- Purpose: hold a small infrared sensor that watches the floor ahead of a mobile robot for downward steps.
- Datum: the top of a steel deck, 148 mm above the floor, with two M3 threads 24 mm apart across the viewing direction.
- The middle of the sensor's mounting face belongs 25 mm above the deck and 19.4 mm ahead of the line through those threads. It looks forwards and 20 degrees down.
- Sensor: 4 g, body 24 × 13 mm, with two ears whose 3.2 mm holes are 37 mm apart. A 10 × 5 mm socket sticks out 6 mm behind its mounting face, between the ears.
- The sensor must come off from the front with a screwdriver.
- Dry indoor use, light vibration; 2,000 a year.

A 4 g sensor loads nothing, so the angle and access decide the shape. I cut the bracket from 2 mm 5052 aluminium by laser and bend it twice; it needs no coating indoors.

The foot is 48 × 17 mm with two 3.4 mm holes. A 90 degree bend leads to a short upright, 10 mm between bends. The head then leans forwards by 20 degrees, which points the sensor down by the same angle without a wedge or an adjuster.

The head has a 13 × 8 mm window, so the 10 × 5 mm socket passes through and is plugged in from behind. Two 4.2 mm holes, 37 mm apart, take pressed-in M3 nuts. The sensor's screws can then be driven from the front without holding anything behind. Both bends have an inner radius of 2 mm, one sheet thickness.

The part in build123d (millimetres):

```python
"""Front cliff bracket. The deck's top is z = 0, and its two threads lie at y = -11.5. The sensor looks along +y; FRONT and BACK below belong to the whole robot, which faces -y."""

from dataclasses import dataclass, field
from itertools import pairwise
from build123d import *

RANGE_EARS = 37
CLIFF_SEAT = 11
CLIFF_FRONT = ((116, -106), 10, 20)
BUTTON_AT = (0, -168, 763)
STOP_AT, SOCKET_AT, SWITCH_AT = (0, 152, 1224), (0, 176, 422), (0, 204, 276)
RELEASE_AT = (0, 127, 1150)  # held in, this button lifts the wheel brakes
SWITCH_RIM = (31, 25, 2.2)
SWITCH_TILT = 8
WHEEL_D = 140
TRACK = 380
CASTORS = [(s * x, y) for x, y in ((108, -164), (132, 145)) for s in (1, -1)]  # x and y of the castors' swivel axes
CASTOR_D = 75
CASTOR_H = 100
CASTOR_TRAIL = 24
SWING_X = 144
PIVOT_Y = -83
PIVOT_Z = 50
DROOP, BUMP = 9, 7  # degrees: the tyre drops 13 and rises 10; the foot of a 1:12 ramp takes 6.5, a 15 mm threshold 8.2
SHEET = 2
CLINCH = {3: (4.2, 6.3, 1.5), 4: (5.4, 7.9, 2), 5: (6.4, 8.7, 2), 6: (8.7, 11, 4)}  # self-clinching nuts: hole, body, height
SIDES = (1, -1)  # toward +x and toward -x


def both(points):
    """Each point and its mirror image."""
    return [(s * x, *rest) for x, *rest in points for s in SIDES]


def spot(point, out=(0, 0, 1), along=None):
    """A place whose z points out."""
    return (Plane(point, along, out) if along else Plane(point, z_dir=out)).location


def figure(corners):
    """A flat face: a disc of that radius, or a polygon of (x, y) and (x, y, corner radius)."""
    with BuildSketch(mode=Mode.PRIVATE) as sketch:
        if isinstance(corners, (int, float)):
            Circle(corners)
        else:
            turning = sum(a[0] * b[1] - a[1] * b[0] for a, b in pairwise([*corners, corners[0]]))
            Polygon(*[c[:2] for c in corners][::1 if turning > 0 else -1], align=None)
            for x, y, r in (c for c in corners if len(c) == 3):
                fillet(sketch.vertices().sort_by_distance((x, y))[0], r)
    return sketch.sketch.face()


def window(w, h, x=0, y=0, r=3):
    return [(x + sx * w / 2, y + sy * h / 2, r) for sx, sy in ((1, 1), (-1, 1), (-1, -1), (1, -1))]


def tab(w, length):
    return [(w / 2, 0), (w / 2, length, 3), (-w / 2, length, 3), (-w / 2, 0)]


def symmetric(half):
    return [*half, *((-x, *rest) for x, *rest in reversed(half))]


def sized(points, d):
    return [(x, y, d) for x, y in points]


@dataclass
class Blank:
    """One flat face of a sheet piece. A flange is (middle of its root, heading, angle, Blank); its own y runs away from the root."""
    outline: list
    holes: list = field(default_factory=list)
    taps: list = field(default_factory=list)
    windows: list = field(default_factory=list)
    flanges: list = field(default_factory=list)
    seats: list = field(default_factory=list)  # drilled for clinch standoffs
    nuts: list = field(default_factory=list)  # clinch nuts: x, y, thread, and 1 on the upper face or -1 on the lower

    def drilled(self):
        return self.seats + [(x, y, CLINCH[d][0]) for x, y, d, _ in self.nuts]

    def nut_places(self, t):
        for x, y, d, face in self.nuts:
            yield d, spot((x, y, t * (face > 0)), (0, 0, face))
        for flange, *_, place in self.folds(t):
            yield from ((d, place * at) for d, at in flange.nut_places(t))

    def face(self, holes):
        cuts = [figure(w) for w in self.windows] + [figure(d / 2).moved(Pos(x, y)) for x, y, d in holes]
        return (figure(self.outline) - cuts if cuts else figure(self.outline)).face()

    def folds(self, t):
        """Each flange with its root, its bend axis' height (the inner radius is one thickness) and its place once bent."""
        for at, heading, angle, flange in self.flanges:
            root, z = Pos(*at) * Rot(0, 0, heading - 90), 2 * t if angle > 0 else -t
            yield flange, angle, root, z, root * Pos(0, 0, z) * Rot(angle, 0, 0) * Pos(0, 0, -z)

    def tip(self, t):
        """The place of the face that the last flanges lead to."""
        for flange, *_, place in list(self.folds(t))[-1:]:
            return place * flange.tip(t)
        return Location()

    def solids(self, t):
        yield Solid.extrude(self.face(self.holes + self.taps + self.drilled()), (0, 0, t))
        for flange, angle, root, z, place in self.folds(t):
            a, b = flange.outline[0][0], flange.outline[-1][0]
            edge = Face(Wire.make_polygon([(a, 0, 0), (b, 0, 0), (b, 0, t), (a, 0, t)]))
            yield Solid.revolve(edge, abs(angle), Axis((0, 0, z), (angle, 0, 0))).moved(root)
            yield from (solid.moved(place) for solid in flange.solids(t))


def folded(blank, t):
    solids = list(blank.solids(t))
    with BuildPart() as piece:
        for solid in solids:
            add(solid)
    return piece.part


CLIFF_FOOT = both([(12, -11.5)])


def cliff_bracket(rise, dip):
    """A foot, an upright, and a head that leans out over the floor along y; the sensor's socket passes through it."""
    w = RANGE_EARS + 11
    head = Blank(tab(w, CLIFF_SEAT + 8), windows=[window(13, 8, 0, CLIFF_SEAT, 1)], nuts=both([(RANGE_EARS / 2, CLIFF_SEAT, 3, 1)]))
    upright = Blank(symmetric([(w / 2, 0), (w / 2, rise)]), flanges=[((0, rise), 90, -dip, head)])
    return Blank(symmetric([(w / 2, 0), (w / 2, -17, 3)]), sized(CLIFF_FOOT, 3.4), flanges=[((0, 0), 90, 90, upright)]), SHEET


UP = (0, 0, 1)
FRONT, BACK = (0, -1, 0), (0, 1, 0)
STOP, RELEASE, SOCKET, SWITCH = (spot(p, BACK, (1, 0, 0)) for p in (STOP_AT, RELEASE_AT, SOCKET_AT, SWITCH_AT))
ROCKER = SWITCH * Pos(0, 0, SWITCH_RIM[2] / 2) * Rot(0, SWITCH_TILT, 0)  # switched on


def named(piece, *numbers):
    return [f"{piece}-{k}" for k in numbers]


HANDS = ((1, 1, "left"), (2, -1, "right"))
BODIES = {"frame": ["Base plate-1"], "stop button": ["Stop button head-1"], "power button": ["Power button cap-1"], "release button": ["Release button cap-1"],
          "main switch": ["Main switch rocker-1"]}
JOINTS = []
for k, s, hand in HANDS:
    BODIES[f"{hand} swing arm"] = [f"Swing arm-{k}", f"Axle clamp-{k}", f"Hub motor stator-{k}", f"Buffer-{k}", *named("Pivot bush", 2 * k - 1, 2 * k),
                                   *named("Axle clamp screw", *range(4 * k - 3, 4 * k + 1))]
    BODIES[f"{hand} wheel"] = [f"Hub motor wheel-{k}"]
    JOINTS += [{"name": f"{hand} suspension", "type": "hinge", "on": "frame", "moves": f"{hand} swing arm", "at": [s * SWING_X, PIVOT_Y, PIVOT_Z], "axis": [1, 0, 0],
                "range": [-DROOP, BUMP], "holds_by": "load"},  # the floor holds it against its spring; below 0 the wheel is in a dip
               {"name": f"{hand} wheel", "type": "hinge", "on": f"{hand} swing arm", "moves": f"{hand} wheel", "at": [s * TRACK / 2, 0, WHEEL_D / 2], "axis": [1, 0, 0]}]
for k, (x, y) in enumerate(CASTORS, 1):
    BODIES.update({f"castor fork {k}": [f"Castor fork-{k}"], f"castor wheel {k}": [f"Castor wheel-{k}"]})
    JOINTS += [{"name": f"castor swivel {k}", "type": "hinge", "on": "frame", "moves": f"castor fork {k}", "at": [x, y, CASTOR_H - 8], "axis": [0, 0, 1]},
               {"name": f"castor wheel {k}", "type": "hinge", "on": f"castor fork {k}", "moves": f"castor wheel {k}", "at": [x, y + CASTOR_TRAIL, CASTOR_D / 2], "axis": [1, 0, 0]}]
JOINTS += [{"name": "stop button", "type": "slide", "on": "frame", "moves": "stop button", "at": STOP_AT, "axis": FRONT, "range": [0, 5]},  # it latches, and a twist frees it
           {"name": "power button", "type": "slide", "on": "frame", "moves": "power button", "at": BUTTON_AT, "axis": BACK, "range": [0, 2.5]},
           {"name": "release button", "type": "slide", "on": "frame", "moves": "release button", "at": RELEASE_AT, "axis": FRONT, "range": [0, 2.5]},
           {"name": "main switch", "type": "hinge", "on": "frame", "moves": "main switch", "at": tuple(ROCKER.position), "axis": UP, "range": [0, 2 * SWITCH_TILT]}]

result = folded(*cliff_bracket(*CLIFF_FRONT[1:]))
```
